This is the lid sheet of a field vehicle's nose cover. It sheds rain, and shows a display to somebody standing in front. One a vehicle, 25 a year; the whole cover is lifted off by hand.

From the vehicle's middle (x) and the ground (z): the sheet begins at x 977, flush with fixed bodywork at z 968. The nose ends at x 1,385. It is 1,180 mm wide, and in plan its front corners have a 220 mm radius. The upright skin below is trimmed to your underside.

Steering motors stand underneath, up to z 937 and as far forward as x 1,150. In the front face a radar reaches up to z 790.

The display's frame is 115 x 160 mm, its body behind the sheet 95 x 124 mm, and its four M4 screws sit at 40 and 72 mm from its centre. People lean on the sheet.

The motors fix how far the top must stay high, and the radar how tall the front face must be. The sheet therefore runs level to x 1,158, just past the motors, and then falls at 36°. It reaches the front at about z 803, above the radar. The slope also tilts the display toward the reader and drains the rain.

A single bend makes the shape. I use 2 mm aluminium 5052, light to lift, with a 20 mm inner radius. The crease stiffens the sheet across its width.

The rounded front corners lie on the slope, so in the sheet they are cut as quarter ellipses, 272 mm down the slope and 220 mm across. Seen from above they match the nose's radius.

The display sits 142 mm down the slope, about halfway. Its opening is 97 x 126 mm, 1 mm clear of the body all round, with four 4.5 mm holes.

The model, in build123d:

```python
"""Nose top, drawn from the front axle: x = 0 lies 1,110 mm ahead of the vehicle's middle, and z = 0 on the ground."""

import math
from build123d import *

AXLE_X = 1110  # half the wheelbase
CLEAR = {3: 3.4, 4: 4.5, 5: 5.5, 6: 6.6, 8: 9, 10: 11, 12: 13.5, 16: 17.5}  # ISO 273, medium
SKIN = 2
HALF_W = 590
COVER_TOP = 968
SEAM_X, CREASE_X, NOSE_X, NOSE_R, NOSE_SLOPE, CREASE_R = 976, 1158, 1385, 220, 36, 20
DISPLAY_AT = 142
DISPLAY_L = 115
DISPLAY_W = 160
DISPLAY_SCREWS = [(x, y) for x in (-40, 40) for y in (-72, 72)]
Z = Vector(0, 0, 1)
SIDES = (1, -1)


def corner_arcs(points, radii):
    """Start, middle and end of the arc that rounds each inner point of a polyline."""
    arcs = []
    for a, b, c, r in zip(points, points[1:], points[2:], radii):
        back, on = (a - b).normalized(), (c - b).normalized()
        half = math.radians(back.get_angle(on)) / 2
        arcs.append((b + back * (r / math.tan(half)), b + (back + on).normalized() * (r / math.sin(half) - r), b + on * (r / math.tan(half))))
    return arcs


def rounded_line(points, radii):
    edges, last = [], points[0]
    for start, middle, end in corner_arcs(points, radii):
        edges += [Edge.make_line(last, start), Edge.make_three_point_arc(start, middle, end)]
        last = end
    return edges + [Edge.make_line(last, points[-1])]


def folded(plane, points, t, radius):
    """Section of a folded sheet. The points run along its outside, turning left; radius is the inner one, or one for each bend."""
    outer = [Vector(p) for p in points]
    radii = radius if isinstance(radius, (list, tuple)) else [radius] * (len(outer) - 2)
    left = [Z.cross((b - a).normalized()) for a, b in zip(outer, outer[1:])]
    inner = [p + (m + n) * (t / (1 + m.dot(n))) for p, m, n in zip(outer, [left[0], *left], [*left, left[-1]])]
    ends = [Edge.make_line(outer[k], inner[k]) for k in (0, -1)]
    return plane * Face(Wire(rounded_line(outer, [r + t for r in radii]) + rounded_line(inner, radii) + ends))


def drill(plane, points, d, depth=None):
    """Holes in the piece being built: right through, or to depth on both sides of the plane."""
    with Locations(plane):
        with Locations(*points):
            Hole(d / 2, depth)


def nose_slope(below=0):
    """The nose's slope, from its crease: x runs down it, z out of it."""
    a = math.radians(NOSE_SLOPE)
    return Plane((CREASE_X - AXLE_X, 0, COVER_TOP), (math.cos(a), 0, -math.sin(a)), (math.sin(a), 0, math.cos(a))).offset(-below)


slope, stretch = nose_slope(SKIN), 1 / math.cos(math.radians(NOSE_SLOPE))
along = lambda x: (x - AXLE_X - slope.origin.X) * stretch
tip = nose_slope().from_local_coords((along(NOSE_X), 0))
with BuildPart() as top:
    extrude(folded(Plane.XZ, [(tip.X, tip.Z), (CREASE_X - AXLE_X, COVER_TOP), (SEAM_X + 1 - AXLE_X, COVER_TOP)], SKIN, CREASE_R), amount=HALF_W, both=True)
    with BuildSketch(slope):  # the corners follow the skirt
        for s in SIDES:
            with Locations((along(NOSE_X - NOSE_R), s * (HALF_W - NOSE_R))):
                Rectangle(2 * NOSE_R, 2 * NOSE_R, align=(Align.MIN, Align.MIN if s > 0 else Align.MAX))
                Ellipse(NOSE_R * stretch, NOSE_R, mode=Mode.SUBTRACT)
    extrude(amount=2 * SKIN, both=True, mode=Mode.SUBTRACT)
    with Locations(nose_slope() * Pos(DISPLAY_AT, 0)):
        Box(DISPLAY_L - 18, DISPLAY_W - 34, 3 * SKIN, mode=Mode.SUBTRACT)
    drill(nose_slope() * Pos(DISPLAY_AT, 0), DISPLAY_SCREWS, CLEAR[4], 2 * SKIN)

result = top.part
```
